- Purpose: press one edge of a filter cassette down on its gasket by a hand lever, without tools, and stay shut by itself.
- Datum: the turning axis, along x, with x = 0 at mid-width.
- Bearing plates at x = ±234 to ±236. Their 8.3 mm slots are open, so the rod goes in sideways, and a screwed keeper at x = ±232 to ±234 then shuts each.
- On the rod's tail, a pressed stack of disc springs bears on the outside of the plate at x = 236, between two push-on clips that grip the rod. It brakes the rod with about 0.25 Nm.
- The clamped cassette's top lies 22 mm below the axis. Released, it rises 8 mm and must then slide out freely.
- A shelf lies 9.6 mm above the axis.
- The lever works in the door opening, beyond the side sheet at x = -260; the shut door's inner face is at x = -278.5.
- The opening's upright edge, 15 mm from the axis, can serve as a stop. A frame on the side sheet carries it out to x = -275.
- Force to hold down: about 200 N from springs and foam.
- Dust, occasional use, 1,000 a year.

Crank, shaft and lever can be one bent bar, so nothing needs welding or pinning. I use 8 mm S355 rod, zinc-plated, with five bends at one 12 mm radius, so one bending tool does them all.

The crank's throw is 18 mm. With the 4 mm radius of the rod it reaches the cassette 22 mm below the axis. The lever is 126 mm long at x = -264. When its end meets the edge of the opening, the crank is 5° past centre, and the springs hold it shut. Turned up to the shelf, the crank clears the lifted cassette by about 10 mm. The rod's own weight then turns it back with only about 0.06 Nm, so the brake of 0.25 Nm on its tail keeps the lever up.

The rod bows slightly, so it presses mainly beside its cranks, about 35 mm inside the bearings. There 100 N x 35 mm = 3.5 Nm gives 70 MPa. The hand force is at most about 200 x 18 / 126 = 29 N. The cranks slope at 40°, which leaves straight lengths in the bearings.

The model, in OpenSCAD:

```openscad
// Clamp rod, drawn flat: x is the turning axis, and -y points down to the clamped cassette.

$fn = 96;

ROD = 8;
ROD_R = 12;
THROW = 18;
ROD_CRANK = 225;
ROD_SLANT = 40;
ROD_TAIL = 244;
ROD_NOSE = 264;
ROD_LEVER = 126;

crank = ROD_CRANK - THROW * cos(ROD_SLANT) / sin(ROD_SLANT);
rod_line = [
    [ROD_TAIL, 0],
    [ROD_CRANK, 0],
    [crank, -THROW],
    [-crank, -THROW],
    [-ROD_CRANK, 0],
    [-ROD_NOSE, 0],
    [-ROD_NOSE, -ROD_LEVER]
];

function heading(a, b) = atan2(b[1] - a[1], b[0] - a[0]);
function along(h) = [cos(h), sin(h)];
function left(h) = [-sin(h), cos(h)];
function wrap(a) = a > 180 ? a - 360 : a < -180 ? a + 360 : a;

// Stations [point, heading] round the bend of radius r at corner p, between a and b
function bend(a, p, b, r) =
    let (
        h = heading(a, p),
        turn = wrap(heading(p, b) - h),
        side = sign(turn),
        start = p - r * tan(abs(turn) / 2) * along(h),
        centre = start + side * r * left(h),
        steps = ceil($fn * abs(turn) / 360)
    )
    [for (i = [0 : steps])
        let (hi = h + turn * i / steps)
        [centre - side * r * left(hi), hi]];

// Stations along a whole line, with its corners rounded to r
function rounded_path(line, r) =
    let (n = len(line))
    concat(
        [[line[0], heading(line[0], line[1])]],
        [for (i = [1 : n - 2])
            each bend(line[i - 1], line[i], line[i + 1], r)],
        [[line[n - 1], heading(line[n - 2], line[n - 1])]]
    );

// Round bar of diameter d that follows the stations of a path
module bar(path, d) {
    n = $fn;
    last = len(path) - 1;

    points = [
        for (s = path, j = [0 : n - 1])
            let (
                u = 360 * j / n,
                p = s[0] + d / 2 * cos(u) * left(s[1])
            )
            [p[0], p[1], d / 2 * sin(u)]
    ];
    sides = [
        for (i = [0 : last - 1], j = [0 : n - 1])
            let (k = (j + 1) % n)
            [i * n + j, (i + 1) * n + j, (i + 1) * n + k, i * n + k]
    ];
    ends = [
        [for (j = [0 : n - 1]) j],
        [for (j = [n - 1 : -1 : 0]) last * n + j]
    ];

    polyhedron(points = points, faces = concat(sides, ends), convexity = 4);
}

path = rounded_path(rod_line, ROD_R);

bar(path, ROD);
```
